A servo motor needs a lid over its encoder, removable for service. Distances are measured rearward from the lid's joint face, with the shaft axis as centre. Looking rearward, x points right and y up.

- Joint: the rim below is 100.5 mm square, with a channel along each corner (flats end 33.4 from the centre planes, radius 6.5) for the tools of four M8 screws.
- M4 threads in that rim at (-27.7, 41.8) and every 90° take 6 mm of an M4 x 20 with a 7 mm head.
- A round carrier of 84.06 mm stands 8.5 mm out of the joint and may centre the lid.
- Encoder: 58 mm across, its body 44 mm across to 24.5 mm. The turning shaft end reaches 31.5 mm, and a 20 mm collar on it 31 mm.
- Beside the encoder, the 7 mm heads of three M4 screws in the carrier, 38 mm from the centre at 18°, 162° and 270°, reach 12.5 mm. A 3 mm cable runs forward over the encoder's top.
- A flat seal, 1 mm thick, lies in the joint and wants about 20% squeeze. IP54.
- The motor's length limit leaves 66 mm.
- Quantity: 5,000 a year.

The shaft end sets the depth. At 39.3 mm overall, with a 3 mm end wall, the inside clears it by 4.8 mm and stays well within the room.

A380 die casting gives the 3.5 mm walls, the screw bosses and the shallow dome of 165 mm radius in one shot. The outer walls have 1° of draft. The grooves on the sides and the 32 dimples on the dome come out of the die too.

Four ribs on the diagonals are bored to 84.2 mm, down to 9.5 mm from the joint, so the lid centres on the carrier and the screw holes can stay at 4.5 mm. The screw heads sit 14 mm from the joint, in 8 mm bores, which leaves 6 mm of an M4 x 20 for the thread.

A rebate 0.8 mm deep takes the seal. Outside it a narrow land bears metal on metal, so the squeeze is 0.2 mm however hard the screws are tightened.

The model, in CadQuery:

```python
"""Cover. z = 0 is its joint face, and rearward is -z."""

import math
import cadquery as cq

WIDTH = 100.5
HALF = WIDTH / 2
LENGTH = 243.3
SHIELD_AT = -163
SHIELD_L = 41
COVER_AT = SHIELD_AT - SHIELD_L
COVER_L = LENGTH + COVER_AT
CAST_FLAT = 33.4  # half the width of a side at the joint, between the corner channels
CAST_CHANNEL_R = 6.5
CAST_EDGE_R = 1.6
PITCH = 14.5  # of grooves and dimples
GROOVE_R = 2.1
GROOVE_DEPTH = 0.9
LONG_GROOVES = [PITCH * (k - 1.5) for k in range(4)]
SHORT_GROOVES = [PITCH * (k - 2) for k in range(5)]
SHORT_GROOVE_L = 23
DOME_R = 165
DOME_EDGE_R = 0.6
DIMPLE_R = 3.6
DIMPLE_DEPTH = 0.7
SIDES = (0, 90, 180, 270)
STOCK = 0.5
DRAFT = 1
CORE_DRAFT = 1.6
WALL = 3.5
DOME_WALL = 3
CAST_R = 1
ROOM_R = 1.9
SMALL_R = 0.6
DIAGONAL_WALL_AT = 46.2
RIB_T = 3
LEAD = 0.5  # lead-in chamfers
COVER_SCREW = (-27.7, 41.8)
CLEAR = {3: 3.4, 4: 4.5, 5: 5.5}
BOSS_R = 5.7
BRAKE_FLANGE = (84, 4)
REGISTER_PLAY = 0.1
COVER_BORE = 8
COVER_SEAT = -14
COVER_PILOT = 9.5
REBATE_DEPTH = 0.8
REBATE_R = 3
LAND = (1.4, 0.7)  # round the rebate, on the sides and in the channels; it bears on the rim below


def turned_by(point, degrees):
    a = math.radians(degrees)
    return (point[0] * math.cos(a) - point[1] * math.sin(a), point[0] * math.sin(a) + point[1] * math.cos(a))


def pinwheel(point):
    return [turned_by(point, a) for a in SIDES]


def slope(degrees):
    return math.tan(math.radians(degrees))


def dome_z(x, y):
    return -COVER_L + DOME_R - math.sqrt(DOME_R**2 - x**2 - y**2)


def rounded_outline(corners, z=0, inset=0):
    """A closed outline from counterclockwise (x, y, radius) corners, moved inward by inset."""
    outline = cq.Workplane("XY", origin=(0, 0, z))
    for i, (x, y, radius) in enumerate(corners):
        corner = cq.Vector(x, y, 0)
        before = (corner - cq.Vector(*corners[i - 1][:2], 0)).normalized()
        after = (cq.Vector(*corners[(i + 1) % len(corners)][:2], 0) - corner).normalized()
        turn = 1 if before.cross(after).z > 0 else -1
        # outward normals of the two sides that meet here
        n1, n2 = cq.Vector(before.y, -before.x, 0), cq.Vector(after.y, -after.x, 0)
        centre = corner - (n1 + n2) * (turn * radius / (1 + n1.dot(n2)))
        arc = [centre + n * (turn * radius - inset) for n in (n1, (n1 + n2).normalized(), n2)]
        start, middle, end = [(p.x, p.y) for p in arc]
        outline = outline.lineTo(*start) if i else outline.moveTo(*start)
        outline = outline.threePointArc(middle, end)
    return outline.close()


def cross_corners(half, flat, edge_r, channel_r):
    """The body's section: a square with a channel along each corner."""
    quarter = [((half, flat), edge_r), ((flat, flat), channel_r), ((flat, half), edge_r)]
    return [(*turned_by(p, a), r) for a in SIDES for p, r in quarter]


def room_corners():
    """The inside of the cover at its rim, round the bosses of its screws and a centring rib on each diagonal."""
    flat, root, tip = CAST_FLAT - WALL, DIAGONAL_WALL_AT, BRAKE_FLANGE[0] / 2 - STOCK
    across, boss_x, boss_y = root * math.sqrt(2), COVER_SCREW[0] + BOSS_R, COVER_SCREW[1] - BOSS_R
    rim = HALF - WALL
    quarter = [
        ((boss_y, across - boss_y), ROOM_R),
        (turned_by((root, -RIB_T / 2), 45), ROOM_R),
        (turned_by((tip, -RIB_T / 2), 45), CAST_R),
        (turned_by((tip, RIB_T / 2), 45), CAST_R),
        ((flat, flat + RIB_T / math.sqrt(2)), ROOM_R),
        ((flat, rim), ROOM_R),
        ((boss_x, rim), ROOM_R),
        ((boss_x, boss_y), BOSS_R - 0.8),
    ]
    return [(*turned_by(p, a), r) for a in SIDES for p, r in quarter]


def drafted(corners, start, end, angle):
    """A prism that narrows from its outline at z = start to z = end."""
    wide = rounded_outline(corners, start).val()
    narrow = rounded_outline(corners, end, abs(end - start) * slope(angle)).val()
    return cq.Workplane(obj=cq.Solid.makeLoft([wide, narrow], True))


def groove(start, length, lean):
    """A round-ended groove on the top side, from z = start down along the drafted face."""
    r, d = GROOVE_R, GROOVE_R * math.sqrt(0.5)
    return (
        cq.Workplane("XZ")
        .moveTo(0, r)
        .threePointArc((d, d), (r, 0))
        .lineTo(r, -length)
        .threePointArc((d, -length - d), (0, -length - r))
        .close()
        .revolve(360, (0, 0, 0), (0, 1, 0))
        .rotate((0, 0, 0), (1, 0, 0), lean)
        .translate((0, HALF + GROOVE_R - GROOVE_DEPTH, start))
    )


DIMPLES = [(PITCH * (i - 2.5), PITCH * (j - 2.5)) for i in range(6) for j in range(6) if not (i in (0, 5) and j in (0, 5))]
COVER_PILOT_D = BRAKE_FLANGE[0] + 2 * REGISTER_PLAY


def dimple_centre(x, y):
    on_dome = cq.Vector(x, y, dome_z(x, y))
    return on_dome + (on_dome - cq.Vector(0, 0, DOME_R - COVER_L)).normalized() * (DIMPLE_R - DIMPLE_DEPTH)


def dome(inset):
    """All that lies in front of the dome's face, or of a face inset from it."""
    # the ball lies on its side, which keeps its poles and seam off the dome
    return cq.Workplane("XY").sphere(DOME_R - inset).rotate((0, 0, 0), (1, 0, 0), 90).translate((0, 0, DOME_R - COVER_L))


def cover_casting():
    """z = 0 is the rim."""
    room = (
        drafted(room_corners(), STOCK, -COVER_L, CORE_DRAFT)
        .intersect(dome(DOME_WALL))
        .faces("%SPHERE")
        .edges()
        .fillet(SMALL_R)
    )
    body = (
        drafted(cross_corners(HALF, CAST_FLAT, CAST_EDGE_R, CAST_CHANNEL_R), STOCK, -COVER_L - 1, DRAFT)
        .intersect(dome(0))
        .faces("%SPHERE")
        .edges()
        .fillet(DOME_EDGE_R)
    )

    long = groove(STOCK, COVER_L, -DRAFT).val()
    short = [(x, dome_z(x, HALF) + SHORT_GROOVE_L) for x in SHORT_GROOVES]
    places = [(x, 0, 0) for x in LONG_GROOVES]
    places += [(x, (end - STOCK) * slope(DRAFT), end - STOCK) for x, end in short]
    grooves = cq.Workplane("XY").newObject([long.moved(cq.Location(at)) for at in places])
    for a in SIDES:
        body = body.cut(grooves.rotate((0, 0, 0), (0, 0, 1), a))

    ball = cq.Workplane("XY").sphere(DIMPLE_R).rotate((0, 0, 0), (0, 1, 0), 90).val()
    dimples = cq.Workplane("XY").newObject([ball.moved(cq.Location(dimple_centre(x, y))) for x, y in DIMPLES])
    return body.cut(dimples).cut(room)


def rebate_corners():
    side, channel = LAND
    return cross_corners(HALF - side, CAST_FLAT - channel, REBATE_R, CAST_CHANNEL_R + channel)


# the joint face and the pilot bore, from (diameter, z) corners
facing = [
    (1.5 * WIDTH, 0),
    (COVER_PILOT_D + 2 * (LEAD + REBATE_DEPTH), 0),
    (COVER_PILOT_D, -LEAD - REBATE_DEPTH),
    (COVER_PILOT_D, -COVER_PILOT),
    (0, -COVER_PILOT),
    (0, 2),
    (1.5 * WIDTH, 2),
]
turned = cq.Workplane("XZ").polyline([(d / 2, z) for d, z in facing]).close().revolve(360, (0, 0, 0), (0, 1, 0))
rebate = rounded_outline(rebate_corners()).extrude(-REBATE_DEPTH)
screws = pinwheel(COVER_SCREW)
heads = cq.Workplane("XY", origin=(0, 0, COVER_SEAT)).pushPoints(screws).circle(COVER_BORE / 2).extrude(-COVER_L)
shanks = cq.Workplane("XY").pushPoints(screws).circle(CLEAR[4] / 2).extrude(COVER_SEAT)

result = cover_casting().cut(turned).cut(rebate).cut(heads).cut(shanks)
```
